- Needed: 40,000 a year, one for each end of a pair of wire-wound ceramic tubes.
- Job: hold the pair at its height and centred in an insulating trough while cement is poured round it.
- Datum: midway between the tube axes, at their end face; "up" is toward the trough's floor.
- Tubes: axes at ±9.8 mm, bores 4 mm.
- Trough: floor 8.9 mm up, flat over 34.6 mm, then folded down with a 1.1 mm inside radius.
- At one end, two sleeved lead joints of 5.3 mm diameter run past, centred at ±9.8 mm and 4.9 mm down.
- At the other end, a live strip lies with its upper face 5.5 mm down; keep 2 mm from it. The trough's end is 7.3 mm beyond the tubes.
- Both ends use the same part.
- Cement must flow past. Steady heat 160 °C; the part bridges live and earthed sides.

The part touches hot, live pieces, so it is steatite, dry-pressed through its 5 mm thickness and fired. Every feature runs along the press stroke, without undercuts.

Two pegs, 3.6 mm in diameter and 4 mm long, enter the tube bores with 0.2 mm all round for cement. Their ends are chamfered 0.5 mm.

A foot 36 mm long and 2.2 mm thick lies on the trough's floor. Its ends have a 1.1 mm radius, the same as the folds, which centres the tubes sideways. The trough is 36.8 mm wide there, and a foot of that length would have no play: fired steatite holds about ±1%, so it could come out 0.4 mm too long, jam between the folds and never reach the floor. At 36 mm, the longest foot comes out at 36.4 mm and still has 0.4 mm of play. The shortest, 35.6 mm, lies within 0.6 mm of the middle; with the pegs' 0.2 mm in the bores, the pair of tubes lies within 0.8 mm. The block below it is only 28 mm wide, so cement passes on both sides.

The block ends 3.4 mm below the tube axes, 2.1 mm clear of the live strip. Two shallow round seats in that edge fit the lead sleeves. At the strip's end they stay empty, which lets one part serve both ends.

The part in build123d (millimetres):

```python
"""Spacer."""

from functools import cache
from build123d import *

HEIGHT = 30
FIN_H = 6
ROOF = 2
INSIDE_R = 1.5
ROOF_Z = HEIGHT - FIN_H - ROOF
MICA_T, FOLD_R = 0.4, INSIDE_R  # the folds' outside radius
LINER_W = 34.6
CORE_D = 12
CORE_CHAMFER = 0.5
CORE_Y = 9.8
CORE_Z = 12.7
BAND_R = CORE_D / 2 - 0.04  # inside radius of the metal band sprung onto each tube's end
SPACER_W, SPACER_H, SPACER_T, SPACER_R, PEG_D, PEG_L = 28, 12.3, 5, FOLD_R - MICA_T, 3.6, 4
FOOT_PLAY = 0.8  # both ends together, between the liner's folds: fired steatite holds about 1%
CRIMP_D = 3.2
SLEEVE_D = 5.3
CRIMP_Z = CORE_Z - BAND_R + CRIMP_D / 2
SLEEVE_Z = CRIMP_Z - 0.55  # the sleeve's axis: below the crimp's, to take in the metal tab welded under it


@cache
def make_spacer():
    """A block with a peg in the bore of each core: its foot stands between the liner's folds, and centres the element."""
    with BuildPart() as spacer:
        with BuildSketch(Plane.YZ):
            with Locations((0, ROOF_Z - MICA_T - CORE_Z)):
                RectangleRounded(SPACER_W, SPACER_H, SPACER_R, align=(Align.CENTER, Align.MAX))
                SlotOverall(LINER_W + 2 * SPACER_R - FOOT_PLAY, 2 * SPACER_R, align=(Align.CENTER, Align.MAX))
            with Locations((0, SLEEVE_Z - CORE_Z)), GridLocations(2 * CORE_Y, 0, 2, 1):  # seats for the sleeves
                Circle(SLEEVE_D / 2, mode=Mode.SUBTRACT)
        extrude(amount=SPACER_T)
        with BuildSketch(Plane.YZ):
            with GridLocations(2 * CORE_Y, 0, 2, 1):
                Circle(PEG_D / 2)
        extrude(amount=-PEG_L)
        chamfer(spacer.edges().group_by(Axis.X)[0], CORE_CHAMFER)
    return spacer.part


result = make_spacer()
```
